Wheel forks on a lifting shaft need something to pass their torque into the shaft. Two identical pieces per fork, one on each side; six forks a machine, 480 pieces a year.

Seen along the 30 mm shaft, with its axis as datum and the crank pointing along +y: the fork is a U of bent bar, 50 mm wide along the shaft. Its back touches the shaft at y = 15, and its legs' outer faces lie at z = +12 and z = −36. The wheel in it needs everything beyond y = 46 free.

The heaviest fork passes 180 N m as its wheel takes the ground. On the outer forks, a fixed bearing block stands 5 mm from the fork's edge. The piece must also keep the shaft from wandering endways, with about 1 mm of play each way.

The fork's back meets the shaft along a line only, a poor path for 180 N m. A flat plate on each side, threaded over the shaft and welded round it and along the fork's edges, makes the root a box. Each plate takes 90 N m. Round the 30 mm shaft that is 6,000 N on 94 mm of weld.

The 5 mm to the bearing block sets the thickness: 4 mm S235 leaves 1 mm of end play each way, 2 mm in all, and the plate's face is the stop. That face must stay flat: a 3 mm fillet on it would jam on the block. Next to a block, the weld round the shaft therefore goes on the plate's other face, toward the fork. The fork's back leaves about 70 mm of seam there; even 6,000 N would put only about 41 MPa on a 3 mm fillet. The outline follows the fork's legs out to y = 46, short of the wheel, and reaches 22 mm round the shaft on the other side. The 100 mm wheel's rim comes to y = 46 only at the fork's middle; the plates, 25 mm to each side, clear it by about 6 mm. Just in front of the hole it is 58 mm high, so 90 N m gives about 40 MPa. The hole is 30.3, to slide along the tube. The outline is symmetrical through its thickness, so one laser-cut piece serves left and right.

The part in CadQuery (millimetres):

```python
"""Fork cheek. One on each side boxes the fork's root, and carries its torque into the shaft."""

import cadquery as cq

THIN_PLATE_T = 4
LIFT_SHAFT_D = 30
OVER_CENTRE = 12
FORK_H = 48
CHEEK_R = 22
CHEEK_REACH = 46
PIN_PLAY = 0.3


def outline(points, radii):
    """A polygon; radii rounds its corners, in the order of the points."""
    sketch = cq.Sketch().polygon([*points, points[0]])
    for point, r in zip(points, radii):
        corner = cq.selectors.NearestToPointSelector((*point, 0))
        sketch = sketch.reset().vertices(corner).fillet(r)
    return sketch.reset()


t, r, half = THIN_PLATE_T, CHEEK_R, FORK_H / 2
points = [(-r, -r), (0, -half - OVER_CENTRE), (CHEEK_REACH, -half - OVER_CENTRE), (CHEEK_REACH, half - OVER_CENTRE), (r, r), (-r, r)]

shaft_hole = cq.Workplane("YZ").circle((LIFT_SHAFT_D + PIN_PLAY) / 2).extrude(t, both=True)

result = (
    cq.Workplane("YZ")
    .placeSketch(outline(points, (10, 10, 2, 2, 10, r - 1)))
    .extrude(t / 2, both=True)
    .cut(shaft_hole)
)
```
